A small aluminium lever presses filament against a drive gear on a 3D printer's feed motor. It needs a pivot that is firmly fixed to the motor and lets the lever swing 3.2° without binding.

Measure from the motor's face. A printed plastic wall, 3 thick, lies on that face, with a hole of 8.6 around the pivot. The wall must not carry the clamping load. The lever has a 5.00 bore and occupies 3.5 to 11 from the face. An M3 x 16 screw with a 1 mm shim, 6 in diameter, holds everything from the front. The motor's thread is 4.5 deep.

Filament and spring forces add up to 43 N across the pivot, acting 14 from the face. The motor gets warm. 400 a year.

The plastic wall would creep under the screw, so the bush passes through it and is clamped metal to metal on the motor. Its foot is 8 in diameter, which goes through the 8.6 hole, and 3.5 high, so the lever runs 0.5 clear of the wall.

The shank is 4.95 for the 5.00 bore. Overall length is 11.2: the lever gets 0.2 of side play under the shim, and the screw still enters the motor by 16 - 1 - 11.2 = 3.8. The bore is 3.1 for the screw.

The load tilts the lever, because it acts outside the bush. At the foot it gives 43 x 10.5 = 450 N·mm on a section modulus of 10 mm³, or 45 MPa. Brass bears that easily and runs well against aluminium. C360 turns cleanly from bar, and a 0.3 chamfer helps the lever on.

CAD program (FreeCAD, mm):

```python
"""Pivot bush. Its foot passes the printed wall and is clamped on the motor's face."""

import FreeCAD as App
import Part
from FreeCAD import Vector

UP = Vector(0, 0, 1)
LEVER_Y = (3.5, 20)
PIVOT_SHANK = 4.95
PIVOT_BORE = 3.1
PIVOT_L = 11.2
PIVOT_FLANGE = (8, LEVER_Y[0])


def disc(d, z0, z1):
    return Part.makeCylinder(d / 2, z1 - z0, Vector(0, 0, z0), UP)


bush = disc(PIVOT_SHANK, 0, PIVOT_L)
bush = bush.makeChamfer(0.3, [e for e in bush.Edges if e.CenterOfMass.z > PIVOT_L - 0.01])
bush = bush.fuse(disc(PIVOT_FLANGE[0], 0, PIVOT_FLANGE[1])).removeSplitter()
bush = bush.cut(disc(PIVOT_BORE, 0, PIVOT_L))

result = bush
Part.show(result)
```
